A stepper motor's 5 mm shaft, with a flat 0.5 mm deep, turns a capacitor ten turns end to end and must also drive a position sensor, through the gear you are to design. The sensor's acetal wheel has 40 teeth of module 1, 20 degree pressure angle and 6 mm face, thinned by 0.1 mm, on an axis 35 mm from the shaft. Along the shaft there are 13 mm between the motor's mounting wall and a coupling, with the wheel's teeth starting 6.5 mm from the wall; the load is only the sensor's friction, in dry air, and the yearly need is 800.

A 35 mm centre distance and 40 teeth leave 30 teeth here: (30 + 40)/2 = 35. Ten turns of the shaft become 7.5 at the sensor.

Brass runs dry against acetal and holds a small thread, so the blank is turned and reamed in C360, then hobbed. The teeth are 6 mm wide to match the wheel and thinned by 0.1 mm. With the wheel's own 0.1 mm that is 0.2 mm of play, or 0.8 degrees in 3,600 at the shaft.

The hub is 16 mm in diameter and 6 mm long. It lies below the 27.5 mm root circle, so the hob runs out freely over it. An M3 set screw bears on the shaft's flat; 6 mm long, it ends flush with the hub. Teeth and hub make 12 mm, which leaves 0.5 mm at each side.

The part in build123d (millimetres):

```python
"""Pinion. Its teeth start at z = 0, on the coupling's side; the hub points to the motor's wall, which lies at z = 12.5."""

from functools import cache
from math import acos, cos, degrees, pi, radians, tan
from build123d import *

X = Vector(1, 0, 0)
Z = Vector(0, 0, 1)
SHEET = 2
MOTOR_SHAFT = 5
MODULE = 1
PINION_TEETH = 30
BACKLASH = 0.1
FACE = 6
PINION_HUB = 16
HUB = 6


def seats(way, level, points):
    """Places that look along way, on the plane square to it at that level."""
    k = [abs(c) for c in way].index(1)
    return [Plane((*p[:k], level, *p[k:]), x_dir=Z if k == 0 else X, z_dir=way).location for p in points]


def disc(d, start, end, mode=Mode.ADD):
    with Locations((0, 0, (start + end) / 2)):
        Cylinder(d / 2, abs(end - start), mode=mode)


def holes(d, places, depth=SHEET):
    with Locations(*places):
        Hole(d / 2, depth)


def gear(teeth, hub, bore):
    """Involute spur gear, 20 degrees, with an M3 set screw in its hub."""
    pitch_r = MODULE * teeth / 2
    base_r, root_r, tip_r = pitch_r * cos(radians(20)), pitch_r - 1.25 * MODULE, pitch_r + MODULE

    def roll(r):
        angle = acos(min(1, base_r / r))
        return tan(angle) - angle

    def flank(r, side):
        half = (pi * MODULE / 2 - BACKLASH) / (2 * pitch_r) + roll(pitch_r) - roll(r)
        return (X * r).rotate(Axis.Z, side * degrees(half))

    radii = (root_r - 0.05, pitch_r, tip_r)
    with BuildSketch() as tooth:
        with BuildLine():
            for side in (-1, 1):
                ThreePointArc(*[flank(r, side) for r in radii])
            for r in radii[::2]:
                Line(flank(r, -1), flank(r, 1))
        make_face()
    with BuildPart() as wheel:
        with BuildSketch():
            Circle(root_r)
            with PolarLocations(0, teeth):
                add(tooth.sketch)
        extrude(amount=FACE)
        disc(hub, FACE, FACE + HUB)
        Hole(bore / 2)
        holes(3, seats(X, hub / 2, [(0, FACE + HUB / 2)]), hub / 2)
    return wheel.part


@cache
def make_pinion():
    return gear(PINION_TEETH, PINION_HUB, MOTOR_SHAFT)


result = make_pinion()
```
